- Closes the space inside a pool robot's track loop, so that fingers and debris stay out of wheels and gears.
- Datum: midway between the axles on the hull's side wall; x to the rear, y up, z outward.
- Track: its inner face runs 57.5 mm above and below the axle line, round end centres at least 118.5 mm from the datum. Its outer edge is at z = 50; stand no more than 1 mm past it.
- Wheels at x = ±120, radius 57.5 mm, turn out to z = 38. Fixed bushes in them end at z = 36.3 with a flange 27 mm across.
- Hull wall, 2.2 to 3.1 mm thick: slots 2.8 mm long in x and 8.6 mm high, centred at (−68.25, ±43), and a 3.9 mm hole at (57.5, 0) for a screw from inside.
- Set down on its side, the robot puts up to 160 N on the cover.
- Sun and pool water; 60,000 a year, left and right.

Left and right can share one mould if the cover is symmetrical about its long axis, and the hull's slots and hole allow that. It is an ASA moulding with a 2.8 mm wall, 351 × 114 mm, which leaves 0.5 mm to the track.

Two rings inside rest on the fixed bushes and keep the cover off the turning wheels. With 80 N on each, the ring's 120 mm² carries 0.7 MPa.

At the front, two long leaves pass the wall's slots and catch behind it. At the rear, a post reaches the wall and takes the one screw from inside, so no fastener shows. The barbs point forward. With the screw out, the cover slides back 0.7 mm and comes off; with it in, it can't slide. The barbs undercut the mould's draw and need a side slide. The outside has a raised rim round a dished field.

The part in build123d (millimetres):

```python
"""Side cover. z = 0 is its inner edge, 38.5 out from the hull's side wall, and x runs to the rear."""

import math
from build123d import *

DRAFT = 0.6
LEAN = math.tan(math.radians(DRAFT))
SIDES = (1, -1)
PILOT = 1.4
BOSS = 3.5
AXLE_Y = 120
STRETCH = 1.5  # the track is drawn as moulded, each end so far into its wheel; fitted, it is 0.7% longer and each run pulls with 25 N
TRACK_Y = AXLE_Y - STRETCH
COVER_R, COVER_X, COVER_DEPTH, COVER_DISH, FIELD_R, FIELD_CROWN = 57, 188.5, 11.5, 6, 29, 2.5
SIDE_X = 150  # outer face of the chassis, the datum of wheels and gears
HUB_END = 34
HOOKS, HOOK_W, COVER_SCREW_Y = [(-68, s * 43) for s in SIDES], 8.6, 57.5  # x, and height over the axles
SIDE_T = 3.2


def outline(points):
    return Face(Wire.make_polygon(points))


def turned(*points):
    """A profile of (radius, z), revolved about z."""
    return Solid.revolve(outline([(r, 0, z) for r, z in points]), 360, Axis.Z)


def peg(r, tip, root):
    """A round boss of radius r at its tip, with draft toward its root."""
    return turned((0, tip), (r, tip), (r + abs(root - tip) * LEAN, root), (0, root))


def pilot(r, mouth, floor):
    """A screw's hole with its lead-in and draft."""
    lead = math.copysign(0.5, floor - mouth)
    return turned((0, mouth), (r + 0.5, mouth), (r + 0.05, mouth + lead), (r + 0.05 - abs(floor - mouth) * LEAN, floor), (0, floor))


def lengthwise(face, y0, y1):
    """A front view (x, z), extruded along y."""
    return Solid.extrude(Plane.XZ.offset(-y0) * face, (0, y1 - y0, 0))


def drafted(face, root, tip, angle=DRAFT):
    """A plan (x, y), extruded from z = root to z = tip, toward which it narrows."""
    start = Pos(0, 0, root) * face
    start = start if start.normal_at().Z * (tip - root) > 0 else -start
    return Solid.extrude_taper(start, (0, 0, tip - root), angle)


def rib(x0, x1, y0, y1, root, tip):
    return drafted(outline([(x0, y0), (x1, y0), (x1, y1), (x0, y1)]), root, tip)


def cover_hook():
    """A leaf that passes the chassis' wall and catches behind it. Its barb points forward: with the screw out, the cover is pushed back 0.7 and comes off."""
    catch = SIDE_X - SIDE_T - COVER_X
    tip, root = catch - 5, COVER_DEPTH - 2.6
    leaf = outline([(0.6, root), (-2.5, root), (-2.35, -1), (-1.5, catch), (-2.35, catch), (-2.35, catch - 1.3), (-0.9, tip), (0, tip)])
    return lengthwise(leaf, -HOOK_W / 2, HOOK_W / 2) & rib(-9, 9, -HOOK_W / 2, HOOK_W / 2, root, tip - 1)


def cover_form(inset=0.0):
    """The cover's outside, or with inset its inside: a rounded rim that falls to a crease, and a crowned field within it."""
    top, field = COVER_DEPTH - inset, COVER_DEPTH - COVER_DISH - inset
    with BuildSketch(Plane.XZ) as section:
        with BuildLine():
            TangentArc((0, field + FIELD_CROWN), (FIELD_R + inset * 0.3, field), tangent=(1, 0))
            Polyline((0, field + FIELD_CROWN), (0, -inset), (COVER_R - inset, -inset), (COVER_R - inset - 0.2, top - 1.2))
            TangentArc((COVER_R - inset - 0.2, top - 1.2), (COVER_R - inset - 1.4, top), tangent=(-0.02, 1))
            Line((COVER_R - inset - 1.4, top), (COVER_R - 6, top))
            Spline((COVER_R - 6, top), (FIELD_R + inset * 0.3, field), tangents=((-1, 0), (-1, -0.55)))
        make_face()
    half = section.sketch.face()
    end = Pos(TRACK_Y, 0) * Rot(0, 0, -90) * Solid.revolve(half, 180, Axis.Z)
    run = Pos(-TRACK_Y, 0) * Solid.extrude(Rot(0, 0, 90) * half, (2 * TRACK_Y, 0, 0))
    return end.fuse(run, Rot(0, 0, 180) * end, Rot(0, 0, 180) * run).clean()


root = COVER_DEPTH - COVER_DISH + FIELD_CROWN - 2
with BuildPart() as cover:
    add(cover_form())
    add(cover_form(2.8), mode=Mode.SUBTRACT)
    with Locations(*[(s * AXLE_Y, 0) for s in SIDES]):  # rings that bear on the wheels' fixed bushes
        add(peg(12, SIDE_X + HUB_END + 2.3 - COVER_X, root).cut(peg(10.2, root, -3)))
    with Locations((COVER_SCREW_Y, 0)):  # its screw comes from inside the hull
        add(peg(BOSS - 0.2, SIDE_X - COVER_X, root))
        add(pilot(PILOT, SIDE_X - COVER_X, SIDE_X - COVER_X + 30), mode=Mode.SUBTRACT)
    add([Pos(y, z) * cover_hook() for y, z in HOOKS])

result = cover.part
```
